Design the plate that bolts to the end of a casing and holds one end bearing of a boring bar. Two per machine, 40 a year.

Datum: the bar's axis and the plate's outer face.
- **Casing:** flat face, M12 or M16 bolts on any circle from 600 to 1,219 mm diameter.
- **Bearing housing:** 445 mm round, flat on the outer face, held by four M16 screws at radius 200, 90° apart. It shifts up to 3 mm any way while being centred.
- **Centring blocks:** four, in line with those screws, each 25 × 76 mm and centred at radius 243.5. Each has two M10 screws, 25.5 mm either side of its centre line.
- **Bar:** 203 mm, turning through the middle.
- **Lifting:** a 3/4 in shackle with a 22 mm pin and 31.8 mm between its ears.

The load is up to 16 kN across the axis. It works outdoors. Our mill travels 1,300 mm.

The casing's bolt circles set the form: four arms reaching 635 mm from the axis, so the plate is 1,270 across and fits the mill. It is cut from 50 mm S355 plate, kept at stock thickness, and painted. At 40 a year a casting pattern isn't worth buying.

Each arm has three rows of 19 mm slots. One long slot would split the arm, so the slots are short and the rows staggered. Where one row has a bridge, another is open, and every circle asked for finds a slot.

A seat 460 mm across and 1.5 mm deep is milled for the housing, which leaves room for its shift. The four M16 threads go right through, so they also hold the plate on the mill. Between two arms a pocket thins the plate to 31.5 mm for the shackle's ears, with a 22.5 mm pin hole. One ear stands behind the plate, so the shackle comes off before bolting up. That would leave about 137 kg off the crane with no bolt in it, so the plate must not go up on the shackle. It hangs instead from an M16 swivel hoist ring, screwed from the outer face into one of the four M16 threads, and stays on the crane until the casing's bolts are tight. Such a ring is rated at about 1 t pulled sideways, seven times the plate, and has 48.5 mm of thread to hold in. The housing and the centring block next to the ring go on after it comes out.

The part in CadQuery (millimetres):

```python
"""Outside spider. The origin is on the bar's axis at the floor of the seat, 1.5 mm below the outer face, which looks to +Z."""

from math import hypot
import cadquery as cq

PITCH = 1.5  # M10

PLATE_T, SEAT, SPIDER_BORE, SPIDER_TIP, SPIDER_HUB = 50, 1.5, 340, 635, 300
SLOT_W, SLOTS = 19, {-51: (243, 389, 405, 527, 546, 619), 0: (243, 357, 389, 511, 527, 619), 51: (243, 341, 370, 492, 508, 619)}
RACE_D = 445
CLAMP_BOLTS = [(200, 0), (0, 200), (-200, 0), (0, -200)]
BLOCK_R = 243.5
BLOCK_BOLTS = [(BLOCK_R, -25.5), (BLOCK_R, 25.5)]
LUG_R = 272
LUG_AT = 45
LUG_T = 31.5

QUARTERS = [90 * i for i in range(4)]
BOTTOM = SEAT - PLATE_T


def turned(body, angle):
    return body.rotate((0, 0, 0), (0, 0, 1), angle)


def radius_at(edge):
    centre = edge.Center()
    return hypot(centre.x, centre.y)


# Hub and four tapered arms
arm = (
    cq.Workplane("XY", origin=(0, 0, BOTTOM))
    .polyline([(0, -123), (SPIDER_TIP, -72), (SPIDER_TIP, 72), (0, 123)])
    .close()
    .extrude(PLATE_T)
)
plate = cq.Workplane("XY", origin=(0, 0, BOTTOM)).circle(SPIDER_HUB).extrude(PLATE_T)
for angle in QUARTERS:
    plate = plate.union(turned(arm, angle))
plate = plate.edges("|Z").filter(lambda e: radius_at(e) > SPIDER_TIP).fillet(25)
plate = plate.edges("|Z").filter(lambda e: radius_at(e) < SPIDER_HUB + 1).fillet(75)

# Bore and the seat of the race
top = cq.Workplane("XY", origin=(0, 0, SEAT))
plate = plate.cut(top.circle(SPIDER_BORE / 2).extrude(-PLATE_T))
plate = plate.cut(top.circle((RACE_D + 15) / 2).extrude(-SEAT))

# Slots and tapped block holes of one arm, repeated on all four
slots = cq.Workplane("XY", origin=(0, 0, SEAT))
for y, ends in SLOTS.items():
    for near, far in zip(ends[::2], ends[1::2]):
        slots = slots.moveTo((near + far) / 2, y).slot2D(far - near, SLOT_W)
slots = slots.extrude(-PLATE_T)

block_holes = (
    cq.Workplane("XY", origin=(0, 0, SEAT))
    .pushPoints(BLOCK_BOLTS)
    .circle(10 / 2)
    .extrude(-24)
    .pushPoints(BLOCK_BOLTS)
    .circle((10 - PITCH) / 2)
    .extrude(-24 - 3 * PITCH)
)
for angle in QUARTERS:
    plate = plate.cut(turned(slots, angle)).cut(turned(block_holes, angle))

# Lug: a pocket with a through hole in its floor
pocket = (
    cq.Workplane("XY", origin=(0, 0, BOTTOM + LUG_T))
    .center(LUG_R + 16, 0)
    .rect(88, 64)
    .extrude(PLATE_T - LUG_T)
    .edges("|Z")
    .fillet(12)
)
lug_hole = (
    cq.Workplane("XY", origin=(0, 0, BOTTOM + LUG_T))
    .center(LUG_R, 0)
    .circle(22.5 / 2)
    .extrude(-LUG_T)
)
plate = plate.cut(turned(pocket, LUG_AT)).cut(turned(lug_hole, LUG_AT))

# The holes of the clamp screws go through, so that they hold the plate on the mill
clamp_holes = cq.Workplane("XY").pushPoints(CLAMP_BOLTS).circle(16 / 2).extrude(BOTTOM)
plate = plate.cut(clamp_holes)

result = plate
```
